We need the outward-facing half of a toy robot's hollow right leg, 60,000 a year, for a robot that children lean on with up to 60 N per leg. All positions are in mm from the hip axis, x rearward and y up, with depth outward from the leg's seam. A 5 mm rod at (0, 0) ends 9.5 deep, facing a rib of the pelvis, 10 deep, that keeps the leg on it; a 3 mm ankle pin at (0, -155) ends 29.5 deep, beyond a foot hub face at 25.9. Inside, an 8 mm thick levelling link swings with its upper pivot at (-15.7, 3), centred on the seam, and must not slide outward off its rod. A toy holster mounts at (-14, -45), 20 deep, on two 3 mm pegs 8 apart in y; a 23 mm knee cap with a 3 mm peg sits at (-15.5, -67.5), 15 deep. A knee plate is cemented to the leg's front edge on two 3 mm pegs, which lie in the seam at y = -56 and -80 and reach back to x = -32.5. Screws of 2.6 mm come from the other half at (-28, -24), (1, -43), (-29, -93) and (2, -100); at the last two, its screw wells reach 3 and 6 across the seam.

This is the visible side, so no screw may show. The half carries four blind bosses, and the screws come from the other side. An ABS moulding with a 1.8 mm skin gives the panels, grooves and bosses together.

The hip rod runs in a boss 9.8 mm deep, just past the rod's end. At the ankle a blind 3.15 mm hole takes the pin over about 3.1 mm. With half of the 60 N on this side, the pressure is 30 / (3 × 3.1) = 3.2 MPa.

A thin rib inside ends 4.5 mm from the seam, 0.5 mm from the link's face. It keeps the link on its rod without rubbing in normal use.

The thigh is curved, so a flat pad of 9 by 15 mm, 20 mm out, gives the holster a seat, with two 3.1 mm holes for its cemented pegs. The knee has a round flat with one peg hole for the cap.

The model, in build123d:

```python
"""Right leg outer. Origin on the hip axis at the seam, z outward.
All is drawn with x rearward; the last line mirrors it, so in the finished solid x points forward."""

import math
from functools import cache
from itertools import accumulate
from build123d import *

WALL = 1.8
DRAFT = 1.5  # skins
RIB, RIB_DRAFT = 1.2, 0.7
PLAY = 0.2  # between mouldings that run or slip together
CEMENT = 0.05  # bond line
PILOT_D = 2.05
SCREW_HOLE = 2.9
BOSS_D, WELL_D, WELL_OUTSIDE = 5.5, 5.6, 8.2
BOSS_ENTRY, WELL_FLOOR = 1, 1.6  # each boss enters its well, which locates the halves
SEAT = BOSS_ENTRY + WELL_FLOOR
PILOT_DEEPEST = 21  # a screw stands at (x, y[, lift]): under a high roof its well reaches so far across the seam, and the boss is short enough to core
PEG_D, LINE_DEEP = 3, 0.6
FAR = 90  # beyond any moulding
LEG_L = 155
CRANK_R = 3
CRANK_DROP = 22
CRANK_PIN = 6
LINK_AT = (-15.7, 3)  # the link's pins, seen from hip and ankle
LINK_T = 8
HIP_D = 5  # the hip rod and the link's rod; the hip rod bears 90 N sideways at a foot
ROD_D = 3
BORE_PLAY = 0.15
ANKLE_PIN_L = 59
LEG_ROWS = [(-172, -44, 27, 31, (3, 6), 0, 0), (-154, -44, 26.5, 31, (3, 6), 0, 0), (-143, -44, 23.5, 31, (3, 5.5), 0, 0), (-133, -44, 21, 31, (3, 4.6), 0, 0), (-118, -44, 19.5, 30.5, (2.8, 3.4), 0, 0),
            (-106, -44, 16.5, 29.5, (2.6, 3), 0, 0), (-92, -40.5, 13, 26, (2.6, 3), 0, 0), (-78, -36, 8, 21, 3, 0, 0), (-67, -33, 3.5, 16, 3.4, 0, 0),
            (-57, -35, 7.5, 17, 3.8, 0, 0.05), (-44, -39, 11, 19, 4, 0, 0.13), (-37, -40, 12, 19, 4, 0, 0.15)]
THIGH_TOP = {"outer": [(-31, -40, 13, 16, (3.4, 4), 0, 0.15), (-24, -39, 13.5, 13, (2.7, 4), 0, 0.13), (-10, -36, 13.5, 10.3, (2.4, 3.6), 0, 0.05), (8, -33, 13, 8, (2.4, 3.4), 0, 0)],
             "inner": [(-31, -40, 13, 17, 4.3, 0, 0.15), (-24, -39, 13.5, 16.5, 4.5, 0, 0.13), (-10, -36, 13.5, 16.5, 4.5, 0, 0.05), (8, -33, 13, 16, 4.5, 0, 0)]}
CALF_ROWS = [(-106, 0, 14.5, 6, 2.5), (-97, 0, 20.5, 8, 2.5), (-92, 0, 19.5, 8, 2.5), (-82, 0, 8, 6, 2.5)]
LEG_PROFILE = [(-50, -7), (-11, -7, 2), (0, 6, 3.9), (11, -7, 2), (30, -7), (30, -134), (18.5, -137, 3), (17, -167, 14),
               (-8, -167, 9), (-27, -117.5, 1), (-50, -117.5)]
SHIN_LINES = [[(-50, -106.5), (25, -106.5)], [(-50, -112.3), (-17, -112.3), (-14, -117.5), (0, -117.5), (4, -112.3), (25, -112.3)],
              [(-40, -67.5), (-29, -67.5)], [(-2, -67.5), (10, -67.5)], *([(15, y), (25, y)] for y in (-115.3, -118.3, -121.3))]
SHIN_SLOTS = [[(-14, -122), (-11, -141.5), (-5.5, -141.5), (-7.5, -122)], [(-4, -122), (-2.5, -141.5), (4.5, -141.5), (1.5, -122)]]
SHIN_PANEL = [(-27, -80), (-24, -105), (9, -105), (0, -74)]
THIGH_PANEL = {"outer": [(-34, -31), (-14, -26, 20), (8, -25.5), (7, -40), (1, -58), (-28, -59), (-34, -43)],
               "inner": [(-34, -42), (-14, -36, 20), (7, -34.5), (1, -58), (-28, -59)]}  # the inner one ends under the crank slot
KNEE, KNEE_SEAT, KNEE_D, KNEE_TOP_D, KNEE_H, KNEE_RAYS = (-15.5, -67.5), 15, 23, 14, 7, 8
KNEE_PEGS = [-56, -80]
LEG_SCREWS = [(-28, -24), (1, -43), (-29, -93, 3), (2, -100, 6)]
HOLSTER_AT, HOLSTER_SEAT, HOLSTER_PEGS = (-14, -45), 20, [(0, -4), (0, 4)]
HIP_BOSS, SLOT_WALL, ANKLE_BOSS_D = 9.8, 13, 15
HUB_HALF = 26


def sin(degrees):
    return math.sin(math.radians(degrees))


def cos(degrees):
    return math.cos(math.radians(degrees))


def tan(degrees):
    return math.tan(math.radians(degrees))


def section(y, x0, x1, high, n0, n1, rise, slant, lean, foot):
    """A D across Y, from x0 to x1 and high above the parting. Fullness 2 is an ellipse, 6 nearly square; both flanks lean in.
    Without a foot it is mirrored to a whole oval."""
    mid, half, poles = (x0 + x1) / 2, (x1 - x0) / 2, []
    lean = min(lean, 0.5 * half / high)
    for k in range(17):
        angle, power = k * 180 / 16, 2 / (n1 if k < 8 else n0)
        across = 0 if k == 8 else math.copysign(1 if k in (1, 15) else abs(cos(angle)) ** power, 8 - k)
        z = foot if k in (0, 16) else high * (1 if k in (7, 9) and power < 1 else sin(angle) ** power)
        x = across * (half - lean * z)
        poles.append((mid + x, y + rise * z / high + slant * x, z))
    knots = [0, 0, 0, *range(15), 14, 14, 14]
    other = Edge.make_line(poles[-1], poles[0]) if foot else Edge.make_bspline([(x, y, -z) for x, y, z in poles[::-1]], knots, 3)
    return Wire([Edge.make_bspline(poles, knots, 3), other])


def even(rows, count):
    """Rows at even steps, on curves that pass through the given ones and never overshoot them."""
    steps = [math.hypot(b[0] - a[0], max(abs(v - u) for u, v in zip(a[1:4], b[1:4]))) for a, b in zip(rows, rows[1:])]
    rates = [[(v - u) / h for u, v in zip(a, b)] for a, b, h in zip(rows, rows[1:], steps)]
    slopes = [rates[0], *([2 * p * q / (p + q) if p * q > 0 else 0 for p, q in zip(a, b)] for a, b in zip(rates, rates[1:])), rates[-1]]
    starts, out = [0, *accumulate(steps)], []
    for i in range(count):
        s = i * starts[-1] / (count - 1)
        k = max(j for j in range(len(steps)) if starts[j] <= s)
        t, h = (s - starts[k]) / steps[k], steps[k]
        out.append([(1 + 2 * t) * (1 - t) ** 2 * a + t * (1 - t) ** 2 * h * p + t * t * (3 - 2 * t) * b + t * t * (t - 1) * h * q
                    for a, b, p, q in zip(rows[k], rows[k + 1], slopes[k], slopes[k + 1])])
    return out


def completed(rows):
    """Rows with all eight numbers; the two ends take the rise that gives them draft."""
    out = []
    for k, (y, x0, x1, high, n, *rest) in enumerate(rows):
        along = (y - rows[0][0]) / (rows[-1][0] - rows[0][0])
        rise = rest[0] if rest else tan(RIB_DRAFT) * high * (1 - 2 * along)
        out.append([y, x0, x1, high, *(n if isinstance(n, tuple) else (n, n)), rise, rest[1] if rest[1:] else 0])
    return out


def shrunk(rows, inset):
    """The rows of the surface that lies inset under the given one (over it, if negative)."""
    fine, first, last, way, out = even(rows, 300), rows[0][0], rows[-1][0], math.copysign(1, inset), []
    for row in fine[::4] + fine[-1:]:
        y = first + inset + (row[0] - first) * (last - first - 2 * inset) / (last - first)
        near = [(r, math.sqrt(max(inset ** 2 - (r[0] - y) ** 2, 0))) for r in fine if abs(r[0] - y) <= abs(inset) + 1e-6]
        near = near or [(min(fine, key=lambda r: abs(r[0] - y)), abs(inset))]
        x0, x1, high = (s * way * min(s * way * r[i] - reach for r, reach in near) for i, s in ((1, -1), (2, 1), (3, 1)))
        if x1 - x0 > 1.5 and high > 0.8:
            out.append([y, x0, x1, high, *row[4:6], row[6] * high / row[3], row[7]])
    return out


def body(rows, inset=0, count=24, ruled=False):
    """A half body along Y, from just under the parting upward; with inset, the surface so far under its skin."""
    rows = completed(rows)
    if not ruled:
        rows = even(shrunk(rows, inset) if inset else rows, count)
    wires = []
    for k, row in enumerate(rows):
        a, b = rows[max(k - 1, 0)], rows[min(k + 1, len(rows) - 1)]
        flare = [(a[1] - b[1]) / (b[0] - a[0]), (b[2] - a[2]) / (b[0] - a[0])]
        lean = tan(DRAFT) + (0 if ruled else max(0, *(-row[6] / row[3] * f for f in flare)))
        wires.append(section(*row, lean, -0.6 - max(inset, -0.3)))
    return Solid.make_loft(wires, ruled)


def outline(corners, radius=0):
    """A flat outline; a corner's third number is its own radius."""
    area = sum(a[0] * b[1] - a[1] * b[0] for a, b in zip(corners, [*corners[1:], corners[0]]))
    corners = corners if area > 0 else corners[::-1]
    with BuildSketch() as flat:
        Polygon(*(c[:2] for c in corners), align=None)
        for x, y, *own in corners:
            if r := own[0] if own else radius:
                fillet(flat.vertices().sort_by_distance((x, y, 0))[0], r)
    return flat.face()


def oblong(x0, x1, y0, y1, radius=0):
    return outline([(x0, y0), (x1, y0), (x1, y1), (x0, y1)], radius)


def stroke(path, width):
    """The outline of a line of that width along a path."""
    ways = [(Vector(b) - Vector(a)).normalized() for a, b in zip(path, path[1:])]
    sides = []
    for point, before, after in zip(path, [ways[0], *ways], [*ways, ways[-1]]):
        way = (before + after).normalized()
        sides.append((Vector(point), Vector(-way.Y, way.X) * (width / 2 / way.dot(after))))
    return outline([tuple(p + s)[:2] for p, s in sides] + [tuple(p - s)[:2] for p, s in reversed(sides)])


def prism(face, z0, z1, draft=0):
    """The outline at z0, drawn to z1 and narrowing on the way by the draft."""
    solid = Solid.extrude(face, (0, 0, abs(z1 - z0)))
    if draft:
        solid = solid.draft(solid.faces() - solid.faces().filter_by(Plane.XY), Plane.XY, draft)
    return (solid if z1 > z0 else solid.mirror(Plane.XY)).moved(Pos(0, 0, z0))


def post(at, d, z0, z1, draft=0):
    """A round post, d across at z0, widening toward z1 by the draft."""
    plane, high = Plane((*at[:2], z0), z_dir=(0, 0, z1 - z0)), abs(z1 - z0)
    return Solid.make_cone(d / 2, d / 2 + high * tan(draft), high, plane) if draft else Solid.make_cylinder(d / 2, high, plane)


def rod(start, end, d):
    way = Vector(end) - Vector(start)
    return Solid.make_cylinder(d / 2, way.length, Plane(start, z_dir=way))


def rib(x0, x1, y0, y1, z0, z1=FAR):
    """A rib of that size at its free end z0, thickening toward its root."""
    grow = abs(z1 - z0) * tan(RIB_DRAFT)
    return prism(oblong(min(x0, x1) - grow, max(x0, x1) + grow, min(y0, y1) - grow, max(y0, y1) + grow), z1, z0, RIB_DRAFT)


def turned(profile, at=(0, 0)):
    """A round body about Z from corners (radius, z[, fillet])."""
    return Solid.revolve(outline(profile).moved(Rot(90, 0, 0)), 360, Axis.Z).moved(Pos(*at[:2]))


def raised(faces, over, z0, z1):
    """Pads that stand up to the surface over, which they meet between z0 and z1."""
    return [prism(face, z0, z1, RIB_DRAFT) & over for face in faces]


def sunk(faces, under, z0, z1):
    """Recesses that go down to the surface under, which they meet between z0 and z1."""
    return [prism(face, z1, z0, RIB_DRAFT) - under for face in faces]


def bore(at, d, z0, z1):
    """A cored hole, d across at its far end z1 and wider toward its mouth z0."""
    return post(at, d, z1, z0, RIB_DRAFT)


def lift(at):
    return at[2] if at[2:] else 0


def bosses(spots, z=-3):
    return [post(at, BOSS_D, lift(at) or z, FAR, RIB_DRAFT) for at in spots]


def boss_ends(spots, z=0):
    r = BOSS_D / 2
    return [turned([(0, -BOSS_ENTRY), (r - 0.4, -BOSS_ENTRY), (r - 0.1, 0.3 - BOSS_ENTRY), (r - 0.1, 0.5), (0, 0.5)], at).moved(Pos(0, 0, z + lift(at))) for at in spots]


def pilots(spots, room, z=-BOSS_ENTRY):
    """Holes for tapping screws, with a lead-in, cored down to the roof of the room (or to a height)."""
    holes, r = [], PILOT_D / 2
    for at in spots:
        roof = room if isinstance(room, (int, float)) else max(point.Z for point, _ in room.find_intersection_points(Axis((*at[:2], 0), (0, 0, 1))))
        mouth = z + lift(at)
        deep = min(roof - mouth - 0.2, PILOT_DEEPEST)
        holes.append(turned([(0, mouth - 0.1), (r + 0.4, mouth - 0.1), (r, mouth + 0.4), (r - deep * tan(0.55), mouth + deep), (0, mouth + deep)], at))
    return holes


def well_walls(spots, z=-3):
    return [post(at, WELL_OUTSIDE, -lift(at) or z, FAR, RIB_DRAFT) for at in spots]


def well_ends(spots):
    """What of the wells' walls lies across the seam."""
    return [post(at, WELL_OUTSIDE, -lift(at), 0, RIB_DRAFT) for at in spots if lift(at)]


def wells(spots, z=0):
    """A screw's well, its clearance hole, and under them the seat of the other half's boss."""
    seat, hole, well = BOSS_D / 2 + 0.05, SCREW_HOLE / 2, WELL_D / 2
    return [turned([(0, z - 1), (seat, z - 1), (seat, z + BOSS_ENTRY), (hole, z + BOSS_ENTRY), (hole, z + SEAT), (well, z + SEAT),
                    (well + FAR * tan(RIB_DRAFT), z + FAR), (0, z + FAR)], at).moved(Pos(0, 0, -lift(at))) for at in spots]


def other_hand(part):
    return part.mirror(Plane.YZ)


@cache
def leg_body(half, inset=0):
    return body([*LEG_ROWS, *THIGH_TOP[half]], inset, 40)


def leg_profile():
    return prism(outline(LEG_PROFILE), 0, 40, RIB_DRAFT)


def knee_peg_holes():
    return [rod((-50, y, 0), (-28, y, 0), PEG_D + 2 * CEMENT) for y in KNEE_PEGS]


def knee_boss(foot=0):
    """The round boss at the knee, with a barred hollow in its top."""
    with BuildPart() as boss:
        add(turned([(0, -foot), (KNEE_D / 2, -foot), (KNEE_D / 2 - 0.3, 2.5, 2), (KNEE_TOP_D / 2, KNEE_H - 1.2), (KNEE_TOP_D / 2 - 0.2, KNEE_H), (0, KNEE_H)]))
        with BuildSketch(Plane.XY.offset(KNEE_H)):
            Circle(KNEE_TOP_D / 2 - 1.8)
            Rectangle(KNEE_TOP_D, 2.4, mode=Mode.SUBTRACT)
        extrude(amount=-1.2, mode=Mode.SUBTRACT)
        with PolarLocations(0, KNEE_RAYS, 180 / KNEE_RAYS):
            add(sideways([(KNEE_TOP_D / 2 + 0.3, KNEE_H - 1.9), (KNEE_D / 2 - 1, 2.5), (KNEE_D / 2, 2.5), (KNEE_D / 2, KNEE_H), (KNEE_TOP_D / 2 + 0.3, KNEE_H)], 0.35), mode=Mode.SUBTRACT)
    return boss.part


def knee_room(inset):
    top = KNEE_H - 1.2 - inset * 0.8
    return turned([(0, -4), (KNEE_D / 2 - inset, -4), (KNEE_D / 2 - inset - 0.4, 1.4), (KNEE_TOP_D / 2 - inset / 3, top), (0, top)])


def leg_room(half, inset):
    with BuildPart() as room:
        add(leg_body(half, inset))
        add(body(CALF_ROWS, inset, 10))
        add(post(KNEE, KNEE_D + 2 + 2 * inset, KNEE_SEAT - inset, FAR, 8), mode=Mode.SUBTRACT)
        if half == "inner":
            add(knee_room(inset).moved(Pos(*KNEE, KNEE_SEAT)))
    return room.part


@cache
def leg_half(half):
    """Thigh and shin in one. The inner half has the screw wells and the crank slot."""
    inner, ankle, room = half == "inner", (0, -LEG_L), leg_room(half, WALL)
    link_guide = rib(LINK_AT[0] - 3, LINK_AT[0] + 3, -12 - RIB, -12, LINK_T / 2 + 0.5)  # keeps the link on its rod
    inside = [post((0, 0), HIP_D + 4, -3, FAR, RIB_DRAFT), post(ankle, ANKLE_BOSS_D - 5, HUB_HALF + 2 * PLAY, FAR, DRAFT)]
    inside += [*well_walls(LEG_SCREWS), rib(-5.5, 5.5, -CRANK_DROP - 9, -CRANK_DROP + 9, SLOT_WALL)] if inner else [*bosses(LEG_SCREWS), link_guide]
    with BuildPart() as leg:
        add(leg_body(half))
        add(raised([outline(panel, 2) for panel in (SHIN_PANEL, THIGH_PANEL[half])], leg_body(half, -0.7), 5, 34))
        add(sunk([*(stroke(line, 1.4) for line in SHIN_LINES), *(outline(slot) for slot in SHIN_SLOTS)], leg_body(half, LINE_DEEP), -1, 33), mode=Mode.SUBTRACT)
        add(body(CALF_ROWS, 0, 10))
        add(post(KNEE, KNEE_D + 2, KNEE_SEAT, FAR, 8), mode=Mode.SUBTRACT)
        add(turned([(0, 29.5), (ANKLE_BOSS_D / 2, 29.5), (ANKLE_BOSS_D / 2 - 0.3, 31.6), (4.6, 31.6), (4.4, 32.3), (2.1, 32.3), (2, 31), (0, 31)], ankle))
        add(knee_boss(2).moved(Pos(*KNEE, KNEE_SEAT)) if inner else post((0, 0), HIP_D + 2.3, 7, HIP_BOSS))
        add(room.cut(*inside), mode=Mode.SUBTRACT)
        add(leg_profile(), mode=Mode.INTERSECT)
        add([post((0, 0), HIP_D + BORE_PLAY, 17 if inner else 11, -1, 0.55), bore(ankle, ROD_D + BORE_PLAY, 20, ANKLE_PIN_L / 2 + PLAY), *knee_peg_holes()], mode=Mode.SUBTRACT)
        if inner:
            add(well_ends(LEG_SCREWS))
            add(wells(LEG_SCREWS), mode=Mode.SUBTRACT)
            with BuildSketch(Plane.XY.offset(SLOT_WALL + 4)):  # crank slot
                with Locations((0, -CRANK_DROP)):
                    SlotCenterToCenter(2 * CRANK_R + 1, CRANK_PIN + PLAY, rotation=90)
            extrude(amount=-5, taper=RIB_DRAFT, mode=Mode.SUBTRACT)
        else:
            add(boss_ends(LEG_SCREWS))
            add([*pilots(LEG_SCREWS, room), post(KNEE, PEG_D + 2 * CEMENT, 10, 20)], mode=Mode.SUBTRACT)
    return leg.part


def sideways(profile, half):
    """A profile in (x, z), drawn across Y."""
    return Solid.extrude(outline(profile).moved(Plane.XZ.offset(-half).location), (0, -2 * half, 0))


with BuildPart() as leg:
    add(leg_half("outer"))
    with BuildSketch(Plane.XY.offset(HOLSTER_SEAT - 2)):  # the holster's seat
        with Locations(HOLSTER_AT):
            RectangleRounded(9, 15, 2)
    extrude(amount=2)
    add([post((HOLSTER_AT[0] + x, HOLSTER_AT[1] + y), PEG_D + 2 * CEMENT, 12, 22) for x, y in HOLSTER_PEGS], mode=Mode.SUBTRACT)

result = other_hand(leg.part)
```
